Wanted: the piece that carries an encoder's glass disc and turn-counting magnet on the end of a motor shaft. It turns at up to 6000 rpm and passes on no torque. We build 20,000 motors a year, with one in each.

Datum: the shaft's shoulder, z = 0, 12 mm across; z points away from the motor.
- Shaft end: 7.99 mm, 4.8 long, with an M3 thread 7 mm deep.
- Glass disc: 30 mm outside, 15 mm bore, 1 mm thick, at z = 9 to 10. It is bonded, and must first be shifted by up to 0.1 mm each way to run true.
- Ring magnet: 12 × 8 × 3 mm, bonded, its top no higher than z = 10. A sensor reads its field from above, so nothing near it may be magnetic.
- A plastic floor with a 20 mm hole lies at z = 1.7 to 3.2, and higher up a lamp holder comes within 9.4 mm of the axis.

The angle on the shaft is free: it is measured afterwards.

Running true matters most, so the hub is turned from bar. 6061-T6 is light and leaves the magnet's field alone.

The bore is 8.02 mm, 0.03 over the shaft, and 5 mm deep. That is 0.2 more than the shaft end, so one M3 screw through the 2 mm web pulls the hub onto the shoulder and not onto the shaft's tip. With no torque and a free angle it needs no key.

Above the web, a pocket of 12.2 mm takes the ring magnet flush with the top. The screw's head sits inside the ring.

The disc lies on a flange of 18 mm, which clears the lamp holder by 0.4 mm and gives the adhesive a band 1.5 mm wide. The collar inside the disc is 14.8 mm, which leaves 0.1 mm all round for shifting it. Below the flange the neck is 13 mm, just wider than the shoulder it stands on.

The model, in build123d:

```python
"""Encoder hub."""

from build123d import *

THREADS = {2: (0.4, 1.6, 2.4), 2.5: (0.45, 2.05, 2.9), 3: (0.5, 2.5, 3.4), 4: (0.7, 3.3, 4.5)}
HUB_SHOULDER = 94.5
ENCODER_SEAT_D = 8
CODE_DISC_BORE = 15
CODE_DISC_T = 1
CODE_DISC_AT = 103.5
CENTRING_ROOM = 0.1  # round the hub's collar, for shifting the disc until its track runs true
CODE_HUB_D, CODE_HUB_FLANGE, CODE_HUB_FLANGE_T, CODE_HUB_DEEP, CODE_HUB_WEB = 13, 18, 3.5, 5, 2
CODE_HUB_LONG = CODE_DISC_AT + CODE_DISC_T - HUB_SHOULDER
RING_OD = 12


def outline(points, plane=Plane.XY):
    """A polygon of (a, b) or (a, b, corner radius)."""
    with BuildSketch() as flat:
        Polygon(*[p[:2] for p in points], align=None)
        for a, b, radius in (p for p in points if len(p) == 3):
            fillet(flat.vertices().sort_by_distance((a, b, 0))[0], radius)
    face = flat.sketch.face()
    return plane * (face if face.normal_at().Z > 0 else -face)


def section(points):
    """Half of a round piece's section, as (radius, z)."""
    return outline(points, Plane.XZ)


def code_hub_outside():
    """From the shoulder of the shaft to the face that looks at the sensor."""
    neck, flange, seat, step = CODE_HUB_D / 2, CODE_HUB_FLANGE / 2, CODE_DISC_BORE / 2 - CENTRING_ROOM, CODE_HUB_LONG - CODE_DISC_T
    return [(neck, 0), (neck, step - CODE_HUB_FLANGE_T), (flange, step - CODE_HUB_FLANGE_T), (flange, step), (seat, step), (seat, CODE_HUB_LONG)]


bore, hole, pocket, floor = ENCODER_SEAT_D / 2 + 0.01, THREADS[3][2] / 2, RING_OD / 2 + 0.1, CODE_HUB_DEEP + CODE_HUB_WEB
with BuildPart() as hub:
    revolve(section([*code_hub_outside(), (pocket, CODE_HUB_LONG), (pocket, floor), (hole, floor), (hole, CODE_HUB_DEEP), (bore, CODE_HUB_DEEP), (bore, 0.3), (bore + 0.3, 0)]), Axis.Z)

result = hub.part
```
